Two 96-well plates stand end to end on the floor of an extraction machine, and this guide between them locates and carries their facing ends. Datum: the floor's top, midway between the plates, x toward one of them, y rearward.

The plates are 127.76 x 85.48 mm, centred at x ±66, and come straight down by hand. Each needs a clear nest of 128.4 x 86.2 mm, with its underside at z 7. Flanges are up to 7.62 mm high.

Two latch springs, 24.5 mm wide, stand on the floor at x 0. One is centred at y 14.5 and faces -x, the other at y -14.5 and faces +x. Each bends back 1.4 mm. The rubber round the heaters begins at x ±8.5, and the rear end meets a bar at y 50.

If the carriage stalls in a plate, it pushes 115 N sideways. Wiped with 70% ethanol. Quantity: 600 a year.

Plates 132 mm apart in nests 128.4 mm long leave 3.6 mm between them, and that is the rib's thickness. On each side of it a ledge at z 7 carries a plate's skirt. Posts at both ends, 86.2 mm apart, hold the plates from front to back.

The rib is 21 mm high, with 1.7 mm chamfers that lead a plate in. The posts stop at 11 mm and have 2 mm chamfers.

Each latch spring stands in a notch 25 mm wide, which runs 2 mm past the centreline so that the blade can bend back. The notches cut the rib into lands of 10, 4 and 10 mm. A stalled carriage loads these with 115 x 7.6 / 52 = 17 MPa, little for aluminium 6061.

Screw heads would not fit on the 4.2 mm ledges. Two M3 threads therefore enter from below, under the 10 mm lands, which also close the holes. The guide is milled, tumbled and anodised.

CAD program (CadQuery, mm):

```python
"""Centre guide."""

import cadquery as cq

PITCH = {2.5: 0.45, 3: 0.5, 4: 0.7}                     # metric coarse threads
SBS_FLANGE = 7.62
NEST_L = 128.4
NEST_W = 86.2
NEST_X = 66
LEDGE = 7
GUIDE_L, GUIDE_H, GUIDE_HALF, RIB_L, RIB_HALF, NIB_H = 100, 21, 6, 74, NEST_X - NEST_L / 2, 11
GUIDE_SCREW_Y = 32
LEAD_IN = 2
LATCH_FINGERS = {SBS_FLANGE: 11, 6.1: 8, 2.41: 3.5}     # a finger's width for each flange height of ANSI/SLAS 3
LATCH_SLIT = 1
LATCH_Y = 14.5
LATCH_ROOM = 2
LATCH_W = sum(LATCH_FINGERS.values()) + 2 * LATCH_SLIT
NOTCH_W = LATCH_W + 0.5


def block(x0, x1, y0, y1, z0, z1):
    return (
        cq.Workplane("XY", origin=(min(x0, x1), min(y0, y1), min(z0, z1)))
        .box(abs(x1 - x0), abs(y1 - y0), abs(z1 - z0), centered=False)
    )


def drill(points, d, depth):
    return cq.Workplane("XY").pushPoints(points).circle(d / 2).extrude(depth)


def tap(body, points, d, depth):
    """A blind thread, with its core hole three pitches deeper."""
    return body.cut(drill(points, d, depth)).cut(drill(points, d - PITCH[d], depth + 3 * PITCH[d]))


def lead_in(width):
    return min(LEAD_IN, width / 2 - 0.1)


def guide(x0, x1, rib, post_h):
    """A ledge for the plates' skirts, a rib between two corner posts, all with lead-ins, and a notch for each latch spring."""
    body = block(x0, x1, -GUIDE_L / 2, GUIDE_L / 2, 0, LEDGE)
    posts = [(x0, x1, side * NEST_W / 2, side * (GUIDE_L / 2 - 1), LEDGE, post_h) for side in (-1, 1)]
    for box in [(-RIB_HALF, rib, -RIB_L / 2, RIB_L / 2, LEDGE, GUIDE_H), *posts]:
        stop = block(*box).faces(">Z").edges().chamfer(lead_in(box[1] - box[0]))
        body = body.union(stop)
    notch = block(-GUIDE_HALF, LATCH_ROOM, LATCH_Y - NOTCH_W / 2, LATCH_Y + NOTCH_W / 2, 0, GUIDE_H)
    for turn in (0, 180):
        body = body.cut(notch.rotate((0, 0, 0), (0, 0, 1), turn))
    return body


centre = guide(-GUIDE_HALF, GUIDE_HALF, RIB_HALF, NIB_H)
centre = tap(centre, [(0, -GUIDE_SCREW_Y), (0, GUIDE_SCREW_Y)], 3, 5.5)

result = centre
```
